The most heavily loaded pinion in a 2.94 N·m servo: it drives the output gear. Heights are from its lower face, which rests on another gear.

- Output gear: 34 teeth, module 0.5, 20°, shift -0.5, face z = 0 to 4.3, centres 11.25 mm, ratio 34:11, backlash 0.04 mm. The tangential tooth force is 346 N at stall.
- Input wheel: 2.5 mm thick, pressed on at z = 4.8 to 7.3, its hole broached to this pinion's teeth and 5.78 mm over the tips. It brings about 1 N·m.
- Axle: fixed, hardened, 2.5 mm; the pinion turns on it at up to 172 rpm in grease.
- Above: a bush face at z = 7.6; leave 0.3 mm of end play.
- Beside: a turning hub of 5 mm radius, 9.45 mm away, up to z = 4.3.

Quantity: 60,000 a year. Stalls against kerbs are routine.

The root stress comes first. 346 N over 4.3 mm at module 0.5 is 161 MPa, and with a form factor near 0.35 about 460 MPa. Brass would yield, so the pinion is stainless 420, hobbed and hardened to 50 HRC.

It has 11 teeth with a shift of +0.5. That prevents undercut, thickens the roots and cancels the output gear's shift, so the centres stay at 11.25 mm. The root circle is 4.75 mm and the bore 2.53 mm, which leaves 1.1 mm of steel between them. The tips, at 7 mm, pass the neighbouring hub by 0.95 mm.

The part is 7.3 mm long, so it has the asked end play. Over the top 2.5 mm the teeth are turned down to 5.8 mm and key into the input wheel, 0.02 mm tight on the tips. The full teeth below form the shoulder on which the wheel sits. The stubs are ground after hardening, so the wheel runs true. Countersinks ease the bore over the axle.

The part in build123d (millimetres):

```python
"""Third pinion."""

import math
from collections import namedtuple
from build123d import *

Gear = namedtuple("Gear", "module teeth shift backlash")  # backlash: this gear's share of the pair's, by which its teeth are thinned; it takes up the scatter of the centres
PINION_3 = Gear(0.5, 11, 0.5, 0.015)
PRESSURE_ANGLE = 20


def tip_d(gear):
    return gear.module * (gear.teeth + 2 + 2 * gear.shift)


def root_d(gear):
    return gear.module * (gear.teeth - 2.5 + 2 * gear.shift)


AXLE_D = 2.5
LEAD_IN = 0.3
WHEEL_3_W = 2.5
PINION_3_L = 7.3
STUB_3_D = 5.8
BORE_PLAY = 0.03  # of a pinion on its axle; the bore closes by part of this where the wheel is pressed on
BORE_EDGE = 0.2
UP = (Align.CENTER, Align.CENTER, Align.MIN)
DOWN = (Align.CENTER, Align.CENTER, Align.MAX)


def polar(radius, angle):
    return radius * math.cos(angle), radius * math.sin(angle)


def half_tooth(gear, radius):
    """Half the angle that an involute tooth spans at this radius."""
    pressure = math.radians(PRESSURE_ANGLE)
    pitch_r = gear.module * gear.teeth / 2
    thickness = gear.module * (math.pi / 2 + 2 * gear.shift * math.tan(pressure)) - gear.backlash
    roll = math.acos(min(1, pitch_r * math.cos(pressure) / radius))
    return thickness / (2 * pitch_r) + math.tan(pressure) - pressure - math.tan(roll) + roll


def gear_outline(gear):
    """Involute teeth with rounded roots; one tooth points along +x."""
    tip, root, pitch = tip_d(gear) / 2, root_d(gear) / 2, 2 * math.pi / gear.teeth
    start = root + 0.25 * gear.module
    flank = [(r, half_tooth(gear, r)) for r in (start, (start + tip) / 2, tip)]
    with BuildSketch() as outline:
        with BuildLine():
            for k in range(gear.teeth):
                rising = [polar(r, k * pitch - half) for r, half in flank]
                falling = [polar(r, k * pitch + half) for r, half in flank]
                ThreePointArc(*rising)
                ThreePointArc(rising[-1], polar(tip, k * pitch), falling[-1])
                ThreePointArc(*falling[::-1])
                ThreePointArc(falling[0], polar(root, (k + 0.5) * pitch), polar(start, (k + 1) * pitch - flank[0][1]))
        make_face()
    return outline.sketch


def mouths(d, bottom, top):
    """A countersink of this diameter in each face of a gear or bush."""
    with BuildPart() as cones:
        with Locations((0, 0, bottom)):
            Cone(d / 2, d / 2 - 0.5, 0.5, align=UP)
        with Locations((0, 0, top)):
            Cone(d / 2 - 0.5, d / 2, 0.5, align=DOWN)
    return cones.part


gear = PINION_3
length = PINION_3_L
axle_d = AXLE_D
stub_d = STUB_3_D
stub_l = WHEEL_3_W
stub_up = True

end, way = (length, -1) if stub_up else (0, 1)
stub_r, shoulder = stub_d / 2, end + way * stub_l
with BuildPart() as part:
    extrude(gear_outline(gear), amount=length)
    with BuildSketch(Plane.XZ):
        Polygon((stub_r - LEAD_IN, end), (stub_r, end + way * LEAD_IN), (stub_r, shoulder), (stub_d, shoulder), (stub_d, end), align=None)
    revolve(axis=Axis.Z, mode=Mode.SUBTRACT)
    Hole((axle_d + BORE_PLAY) / 2)
    add(mouths(axle_d + 2 * BORE_EDGE, 0, length), mode=Mode.SUBTRACT)

result = part.part
```
